The soft outside of a caster roller that trails behind an indoor robot. It should run quietly on tiles and wood and turn easily when the robot changes direction.

Datum: the roller's axle and mid-plane.
- Core: acetal, 7.6 to 7.8 mm across out to ±2.6 mm, with a rib 8.8 mm across out to ±1.0 mm. Beyond ±2.6 mm a smaller hub face reaches ±3.0 mm and must stay bare.
- Axle height over the floor: 6.5 mm.
- Fork: legs at ±3.4 mm, crown 7.5 mm above the axle.
- Load: 2 N; it swivels under load at every turn.
- Rug edges of 2 mm.
- Yearly need: 50,000.

Quiet running calls for a soft tread, and easy swivelling for a narrow track on the floor. I mould TPE over the core, so the rib is locked inside and there is nothing to glue or stretch on.

The axle height sets the outside at 13 mm, which leaves 1 mm under the fork's crown. The tread is 5.2 mm wide, as wide as the core's body, so the bare hub faces stand 0.4 mm proud and meet the fork first. Soft rubber never drags on the legs.

Both outer edges are rounded by 1.5 mm. That leaves a flat of about 2.2 mm in the middle, so the roller scrubs less when it swivels on the spot and meets a rug edge at a slant with a round shoulder. The thickness is 2.1 mm over the rib and about 2.6 mm beside it.

The part in FreeCAD (millimetres):

```python
"""Roller tread. ."""

import FreeCAD as App
import Part
from FreeCAD import Vector

ROLLER_R = 6.5
ROLLER_HUB_R = 4.4
ROLLER_W = 6.0


def turned(points):
    """A body of revolution about z from (r, z) corners."""
    corners = [Vector(r, 0, z) for r, z in points]
    face = Part.Face(Part.makePolygon(corners + corners[:1]))
    return face.revolve(Vector(0, 0, 0), Vector(0, 0, 1), 360)


half = ROLLER_W / 2 - 0.4
side = [(ROLLER_R, half), (ROLLER_HUB_R - 0.6, half), (ROLLER_HUB_R - 0.5, 1.0), (ROLLER_HUB_R, 1.0)]
tread = turned([*side, *[(r, -z) for r, z in side[::-1]]])
rims = [e for e in tread.Edges if isinstance(e.Curve, Part.Circle) and abs(e.Curve.Radius - ROLLER_R) < 1e-6]
tread = tread.makeFillet(1.5, rims)

result = tread
Part.show(result)
```
